- Job: lower half of a car-charging plug's handle; it shares the cable's pull, 300 N.
- Datum: nose's axis and front rim; depth runs rearward.
- Upper half: seam at height 0 to depth 60, -11.5 at 122, -25 at 160, -38 at 188. Its tongue is 0.7 x 0.7 mm, 1.5 mm inside the skin, and presses a 1.5 mm foam cord. Its 5.8 mm bosses reach 2 mm below the seam at x/depth ±30/47, 0/121.5, ±15/168.5, and take 2.9 x 19 screws from below, each with a nylon sealing washer, 6 mm across and 0.5 thick, under its head.
- Nose: 49 mm neck, depth 38 to 41.2, with a 2 mm O-ring.
- Cable: 10 to 21 mm, leaving 28° downward through the tail, whose face centres on depth 187.5, height -37.7.
- Rubber grommet: needs a hole 26 mm inside, 28 outside, 4 long.
- Cable clamp: feet 26.5 mm apart at depth 160, 1.4 mm above the seam; two 2.9 x 19 screws.
- IP44, 1 m drops, 5,000 N wheel. 30,000 a year.

This half does the holding, so the cable's whole path is in it. Three ribs, 1.6 mm thick at depths 150, 154 and 158, form a cradle opposite the clamp, in line with the grommet's bore. The clamp's two bosses are braced onto the rear screw wells, which spreads their share of the tug into the wall.

I give this half the complete end wall. Split between the shells, the grommet's hole would have two joints to leak through. The hole flares outward, which grips the rubber and lets a slide in the mould draw out along the handle.

It is moulded in PC-ABS for toughness, with 3 mm walls and five hoops. The screw wells run along the pull and end in 5 mm floors. The seam's groove is 1.1 mm wide and 1.7 mm deep; with the tongue in, the foam is squeezed by a third. Resistance to the wheel is unproven and needs a test.

The model, in build123d:

```python
"""Lower shell."""

import functools
import math
from build123d import *

DRAFT = 1
FINE_DRAFT = 0.5
PLAY = 0.15
SHROUD_CORNER = 9
HEAD_AT = 36.5
HUB_D, HUB_FLAT = 65, 27  # keys the nose in the shells
NECK_AT, NECK_W, NECK_D, NOSE_CORD, SQUEEZE = 38, 3.2, 49, 2, 0.2
RIB_R = NECK_D / 2 + NOSE_CORD * (1 - SQUEEZE)  # the edge of the shells' rib, on the nose's O-ring
RIB_LEAD, RIB_LEAD_L = 0.2, 3.5  # the edge opens toward the seam, so that closing the shells does not nip the ring
EDGE = 0.3
WIDTH = [(HEAD_AT, 72.5), (53, 72.5), (66, 69.5), (78, 57), (90, 45.5), (100, 44), (116, 43), (150, 39), (170, 42), (186, 46), (206, 47)]
BELLY = [(HEAD_AT, 36), (54, 36), (66, 34), (77, 28), (87, 24), (101, 28.5), (114, 33), (132, 36.5), (157, 43), (162, 45.5), (172, 55.5), (184, 61), (206, 70)]
SEAM = [(HEAD_AT, 0), (60, 0), (87, 2.5), (122, 11.5), (160, 25), (188, 38), (206, 48)]
BACK = [(HEAD_AT, -32), (48, -32), (87, -23), (122, -13), (160, -1), (188, 11.5), (206, 20.5)]
BELLY_FULL = [(HEAD_AT, 2), (70, 2), (100, 2.4), (140, 2.5), (165, 3), (206, 3)]  # 2 is an ellipse, more is squarer
BACK_FULL = [(HEAD_AT, 2.4), (100, 2.4), (155, 4), (165, 4), (206, 3)]
UPPER, LOWER = 1, -1
WALL, SEAM_DRAFT, SECTIONS, OVERLAP = 3, 1.5, 35, 0.5
TONGUE_W, TONGUE_H, TONGUE_PLAY = 0.7, 0.7, 0.2
SEAL_H = 1
SEAL_BEND = 1
SEAL_W, SEAL_FLOOR = TONGUE_W + 2 * TONGUE_PLAY, TONGUE_H + SEAL_H
HOOPS_AT, HOOP_T, HOOP_H = (56, 65, 74, 100, 138), 1.6, 4  # ribs round both shells, against crushing
TAIL_AT, TAIL_ANGLE, TAIL_ROUND, CABLE_HOLE_D, CABLE_MOUTH_D = 187.5, 28, 4.5, 26, 28
END_WALL = 4  # the lower shell carries all of it, and the upper butts on it
WELLS = [(-30, 47, 6.5), (30, 47, 6.5), (0, 121.5, 7.8), (-15, 168.5, 6.3), (15, 168.5, 6.3)]
SCREW_L = 19
PILOT_D = 2.4
CLEAR_D = 3.3
BOSS_D, BOSS_PROUD, WELL_FLOOR, WELL_WALL, RIB_T = 5.8, 2, 5, 1.5, 1.6
TIP_ROOM, REACH = 0.7, 40  # room under a screw's tip; a length that passes any wall
CABLE_D = 21
CLAMP_AT = 160
CLAMP_PITCH = 26.5
CLAMP_PROUD = 1.4
CLAMP_EAR = 4.5
CRADLES_AT, CRADLE_SUNK, BRACE_T = (150, 154, 158), 5, 2.4
GROMMET_BORE = 24
GROMMET_T = 3


def along(curve, at):
    """The size at a depth, on a smooth curve that never overshoots its points."""
    rates = [(b[1] - a[1]) / (b[0] - a[0]) for a, b in zip(curve, curve[1:])]
    slopes = [rates[0], *(2 * p * q / (p + q) if p * q > 0 else 0 for p, q in zip(rates, rates[1:])), rates[-1]]
    k = sum(point[0] <= at for point in curve[1:-1])
    (start, a), (end, b) = curve[k:k + 2]
    t = (at - start) / (end - start)
    return a + (b - a) * t * t * (3 - 2 * t) + (end - start) * t * (1 - t) * ((1 - t) * slopes[k] - t * slopes[k + 1])


def slope(curve, at):
    return (along(curve, at + 2) - along(curve, at - 2)) / 4


def seam_y(at):
    return -along(SEAM, at)


def half_width(at, inset):
    return along(WIDTH, at) / 2 - inset * math.hypot(1, slope(WIDTH, at) / 2)


def stations(first, last):
    return [first + (last - first) * k / SECTIONS for k in range(SECTIONS + 1)]


def depth(at):
    return Plane.XY.offset(-at)


def screw_plane(x, at, drop):
    """Square to a shell screw, so far below the seam, looking to the belly."""
    return Plane((x, seam_y(at) - drop, -at), x_dir=(1, 0, 0), z_dir=(0, -1, 0))


TAIL = Plane((0, seam_y(TAIL_AT), -TAIL_AT), x_dir=(1, 0, 0), z_dir=Vector(0, 0, 1).rotate(Axis.X, -TAIL_ANGLE))
FLANGE_PLANE = TAIL.offset(END_WALL + GROMMET_T / 2)
CABLE_FLOOR = TAIL.shift_origin(TAIL.from_local_coords((0, -GROMMET_BORE / 2)))
CLAMP_SCREWS = (-CLAMP_PITCH / 2, CLAMP_PITCH / 2)


def arch(at, side, inset=0, past=0):
    """Half the handle's outline at a depth. Its feet stand so far past the seam."""
    crest, full = (BACK, BACK_FULL) if side == UPPER else (BELLY, BELLY_FULL)
    half, foot, power = half_width(at, inset), seam_y(at) - side * past, along(full, at)
    high = -along(crest, at) - side * inset * math.hypot(1, slope(crest, at)) - foot
    lean = math.tan(math.radians(SEAM_DRAFT)) * abs(high)
    points = []
    for k in range(13):
        c, s = math.cos(k * math.pi / 12), abs(math.sin(k * math.pi / 12))
        r = (abs(c) ** power + s ** power) ** (-1 / power)
        points.append(Vector((half - lean * r * s * (1 - r * s)) * r * c, foot + high * r * s, -at))
    ways = [Vector(-lean, way * high).normalized() * (points[1] - points[0]).length for way in (1, -1)]
    return Edge.make_spline(points, ways, parameters=list(range(13)), scale=False)


@functools.cache
def half_body(side, inset=0, past=0):
    """One solid half of the handle, or of the room inside it."""
    arches = [arch(at, side, inset, past) for at in stations(HEAD_AT - past, WIDTH[-1][0])]
    return Solid.make_loft([Wire([a, Edge.make_line(a @ 1, a @ 0)]) for a in arches])


@functools.cache
def seam_strip(width, top, floor, inset):
    """Tongue, groove or seal, between two depths under the seam: from the nose's O-ring out along the rib,
    down each side, and at the grommet's flange in to so far from the skin."""
    run = stations(NECK_AT + NECK_W / 2 + SEAL_BEND, -FLANGE_PLANE.from_local_coords((0, -SEAL_H)).Z - SEAL_BEND)
    with BuildPart() as p:
        with BuildSketch(Plane(Vector(), x_dir=(1, 0, 0), z_dir=(0, 1, 0))):
            with BuildLine():
                heads, tails = [], []
                for out in (width / 2, -width / 2):
                    flank = Spline([(half_width(at, WALL / 2 - out), at) for at in run], tangents=[(0, 1), (0, 1)])
                    heads.append(JernArc(flank @ 0, (0, -1), SEAL_BEND + out, -90) @ 1)
                    tails.append(JernArc(flank @ 1, (0, 1), SEAL_BEND + out, 90) @ 1)
                for (a, b), x in ((heads, RIB_R - PLAY), (tails, half_width(run[-1], inset))):
                    Polyline(a, (x, a.Y), (x, b.Y), b)
            make_face()
        extrude(amount=2 * REACH, both=True)
        with BuildSketch(Plane.YZ):
            with BuildLine():
                a, b = (Spline([(seam_y(at) - deep * math.hypot(1, slope(SEAM, at)), -at) for at in stations(HEAD_AT, TAIL_AT)]) for deep in (top, floor))
                Line(a @ 0, b @ 0)
                Line(a @ 1, b @ 1)
            make_face()
        extrude(amount=REACH, mode=Mode.INTERSECT)
        mirror(about=Plane.YZ)
    return p.part


def flatted(d, flat, corner=SHROUD_CORNER):
    with BuildSketch() as outline:
        Circle(d / 2)
        split(bisect_by=Plane.XZ.offset(-flat))
        fillet(outline.vertices().group_by(Axis.Y)[-1], corner)
    return outline.sketch


def drafted(plane, d, length, draft=DRAFT):
    """A round boss or core pin of diameter d on the plane, narrowing along its length."""
    plane = plane if length > 0 else plane.reverse()
    return Solid.make_cone(d / 2, d / 2 - abs(length) * math.tan(math.radians(draft)), abs(length), plane)


def web(plane, length, width, height, draft=DRAFT):
    """A drafted rib that grows from the plane to a shell's wall."""
    return Solid.extrude_taper(Face.make_rect(length, width, plane), plane.z_dir * height, -draft)


def hoop(at, side):
    """A rib round the inside of a shell."""
    edge, foot = arch(at, side, WALL + HOOP_H, WALL), screw_plane(0, at, side)
    with BuildPart() as p:
        add(web(foot if side == LOWER else foot.reverse(), 2 * REACH, HOOP_T, REACH, FINE_DRAFT))
        extrude(Face(Wire([edge, Edge.make_line(edge @ 1, edge @ 0)])), HOOP_T, both=True, mode=Mode.SUBTRACT)
    return p.part


def round_tail(half):
    with BuildPart() as p:
        add(half)
        split(bisect_by=TAIL.offset(-OVERLAP))
        fillet(p.faces().filter_by(TAIL)[0].edges().sort_by(SortBy.LENGTH)[-1], TAIL_ROUND)
        split(bisect_by=TAIL)
    return p.part


def shell(side, inside):
    """A half shell with its hoops and its seat for the nose; inside holds its bosses and ribs."""
    def leaning(at, way):
        return depth(at).rotated((way * side * FINE_DRAFT, 0, 0))

    with BuildPart() as room:
        add(half_body(side, WALL, OVERLAP))
        split(bisect_by=TAIL.offset(END_WALL))
        split(bisect_by=leaning(NECK_AT + NECK_W - PLAY, -1), keep=Keep.BOTTOM)
        add([inside, *(hoop(at, side) for at in HOOPS_AT)], mode=Mode.SUBTRACT)
    with BuildPart() as p:
        add(round_tail(half_body(side)))
        split(bisect_by=leaning(HEAD_AT, -1), keep=Keep.BOTTOM)
        if side == UPPER:
            split(bisect_by=TAIL.offset(END_WALL + PLAY))
        else:  # the end wall's upper half
            add(round_tail(half_body(UPPER, PLAY, OVERLAP)).split(TAIL.offset(END_WALL), Keep.BOTTOM))
        add(room.part, mode=Mode.SUBTRACT)
        if side == UPPER:
            add(seam_strip(TONGUE_W, -OVERLAP, TONGUE_H, WALL - PLAY))
        # seat for the nose's hub, and the rib's edge, which squeezes the O-ring
        with BuildSketch(leaning(NECK_AT + PLAY, 1)):
            add(flatted(HUB_D + 2 * PLAY, HUB_FLAT + PLAY))
        extrude(amount=WALL, mode=Mode.SUBTRACT)
        with BuildSketch(depth(HEAD_AT)):
            Circle(RIB_R)
            lead = [(RIB_R - EDGE, side * RIB_LEAD_L), (RIB_R + 2 * RIB_LEAD + EDGE, -side * RIB_LEAD_L)]
            Polygon(*[*lead, *((-x, y) for x, y in lead[::-1])][::-side], align=None)
        extrude(amount=HEAD_AT - NECK_AT - NECK_W - OVERLAP, mode=Mode.SUBTRACT)
    return p.part


def cable_hole(over=0):
    """The hole in the end wall, in the tail's frame. It flares outward, most at its top, to hold the grommet and free the mould's slide"""
    rise = END_WALL * math.tan(math.radians(TAIL_ANGLE + 2 * DRAFT)) - (CABLE_MOUTH_D - CABLE_HOLE_D) / 2
    return Solid.make_loft([Wire.make_circle(d / 2 + over, Plane(at)) for d, at in ((CABLE_MOUTH_D, (0, rise, 0)), (CABLE_HOLE_D, (0, 0, END_WALL)))])


clamp_bosses = [screw_plane(x, CLAMP_AT, -CLAMP_PROUD) for x in CLAMP_SCREWS]
with BuildPart() as inside:
    # the cradle: ribs that face the clamp's tooth across the cable, on a spine
    add([web(screw_plane(0, at, CRADLE_SUNK), 2 * REACH, RIB_T, REACH, FINE_DRAFT) for at in CRADLES_AT])
    add(web(screw_plane(0, CRADLES_AT[1], GROMMET_BORE / 2), RIB_T, CRADLES_AT[-1] - CRADLES_AT[0], REACH))
    # the clamp's bosses, tied to the wall and braced on the rear wells
    for top, (x, at, _) in zip(clamp_bosses, WELLS[-2:]):
        add(drafted(top, BOSS_D, REACH, -DRAFT))
        add(Pos(0, 0, (CLAMP_AT - at) / 2) * web(top, BRACE_T, at - CLAMP_AT, REACH))
        add(Pos(math.copysign(BOSS_D / 2, x)) * web(top, BOSS_D, 2 * RIB_T, REACH, FINE_DRAFT))
    # the wells' walls; the front pair is tied to the rib that holds the nose
    add([drafted(screw_plane(x, at, -WELL_FLOOR), d + 2 * WELL_WALL, REACH, -FINE_DRAFT) for x, at, d in WELLS])
    add([web(screw_plane(x, NECK_AT + NECK_W + 1, -1), 2 * RIB_T, WELL_FLOOR, REACH) for x, _, _ in WELLS[:2]])
with BuildPart() as p:
    add(shell(LOWER, inside.part))
    add([drafted(top, BOSS_D, 2 * BOSS_PROUD, -DRAFT) for top in clamp_bosses])
    add(seam_strip(SEAL_W, -OVERLAP, SEAL_FLOOR, WALL + OVERLAP), mode=Mode.SUBTRACT)
    # the cable's way, in line from the hole in the end wall through the cradle
    add(TAIL * cable_hole(), mode=Mode.SUBTRACT)
    with BuildSketch(CABLE_FLOOR):
        Circle(CABLE_D / 2 + PLAY, align=(Align.CENTER, Align.MIN))
    extrude(amount=TAIL_AT - HOOPS_AT[-1], mode=Mode.SUBTRACT)
    holes = [drafted(top, PILOT_D, SCREW_L - CLAMP_EAR + TIP_ROOM, FINE_DRAFT) for top in clamp_bosses]
    for x, at, d in WELLS:
        joint = screw_plane(x, at, BOSS_PROUD)
        holes += [drafted(joint.offset(WELL_FLOOR), d, REACH, -DRAFT), drafted(joint, CLEAR_D, WELL_FLOOR),
                  drafted(joint, BOSS_D + 3 * PLAY, -2 * BOSS_PROUD, -DRAFT)]
    add(holes, mode=Mode.SUBTRACT)
    fillet([edge for mouth in p.faces().sort_by(SortBy.AREA)[-1].inner_wires() for edge in mouth.edges()], EDGE)

result = p.part
```
